I need the guides, left and right, for a drone's slide-in battery plate. Datum: middle of the tray's upper face, y toward the nose.

The plate is 2 mm thick and 97.4 mm wide and slides with its underside at z 2.8. It enters from the tail, where the tray ends at y −75, and must stop with its front edge at y 66. In that place its edges have a notch at y 0 for an M3 × 8 thumb screw and a seat at y 59 for an M4 × 9 ball plunger. Both come in from the side at z 4.

The tray has screw holes for M2.5 at (±51.6, ±70). Posts beside the tray leave you room out to x ±54.5.

Plate and load press down with 150 N in a landing. The user finds the entry by feel, in gloves. 1,000 guides a year.

Each guide is an 8 × 8 mm bar of 6061 aluminium, 150 mm long, with a groove milled in its inner face. The groove lies at mid-height, so the same part turned over serves the other side.

It is 2.4 mm high for the 2 mm plate and 2.5 mm deep. Behind it 5.5 mm of metal remains for the M3 and M4 threads. Toward the tail it flares to 5.4 mm over the last 8 mm, so a gloved hand finds it. At the nose end it closes at y 66. A short cross cut there squares off the round that the cutter leaves, and the plate stops on a flat.

The lip under the plate is 2.8 mm thick and carries 75 N spread along its length, which is little. M2.5 threads run through the bar near both ends, clear of the groove.

The part in CadQuery (millimetres):

```python
"""Tray rail for the +x side. Here x counts from its inner face, which lies 46.4 from the tray's middle; y and z are the tray's."""

import cadquery as cq

TRAY = (109, 150)
RAIL_W, RAIL_H, GROOVE_H, GROOVE_DEEP = 8, 8, 2.4, 2.5
FLARE, FLARE_L, STOP_H = 1.5, 8, 5  # the groove's mouth, and the cross cut that squares its closed end
RAIL_X = TRAY[0] / 2 - 0.1 - RAIL_W
RAIL_SCREW_X, RAIL_SCREW_Y, LOCK_Z = 5.2, 70, RAIL_H / 2
SLED = (2 * (RAIL_X + GROOVE_DEEP - 0.2), 160)
SLED_Y = -14
STOP_Y = SLED_Y + SLED[1] / 2
DETENT_Y = 59
DETENT_D = 4


def rail_groove():
    """Along the rail and about its middle height: flared toward the tail, closed toward the nose."""
    mouth, half = -TRAY[1] / 2, GROOVE_H / 2
    upper = [(STOP_Y - half, half), (mouth + FLARE_L, half), (mouth, half + FLARE)]
    plane = cq.Workplane("YZ", origin=(0, 0, LOCK_Z))
    groove = plane.polyline(upper + [(y, -z) for y, z in reversed(upper)]).close().extrude(GROOVE_DEEP)
    stop = plane.pushPoints([(STOP_Y - half, 0)]).slot2D(STOP_H, GROOVE_H, 90).extrude(GROOVE_DEEP)
    return groove.union(stop)


def make_tray_rail():
    rail = (
        cq.Workplane("XY")
        .box(RAIL_W, TRAY[1], RAIL_H, centered=(False, True, False))
        .cut(rail_groove())
        .copyWorkplane(cq.Workplane("XY", origin=(0, 0, RAIL_H)))
        .pushPoints([(RAIL_SCREW_X, RAIL_SCREW_Y), (RAIL_SCREW_X, -RAIL_SCREW_Y)])
        .hole(2.5)  # M2.5
    )
    for y, d in ((0, 3), (DETENT_Y, DETENT_D)):  # M3 for the lock screw, M4 for the ball plunger
        side = cq.Workplane("YZ", origin=(RAIL_W, 0, LOCK_Z))
        rail = rail.copyWorkplane(side).pushPoints([(y, 0)]).hole(d)
    return rail


result = make_tray_rail()
```
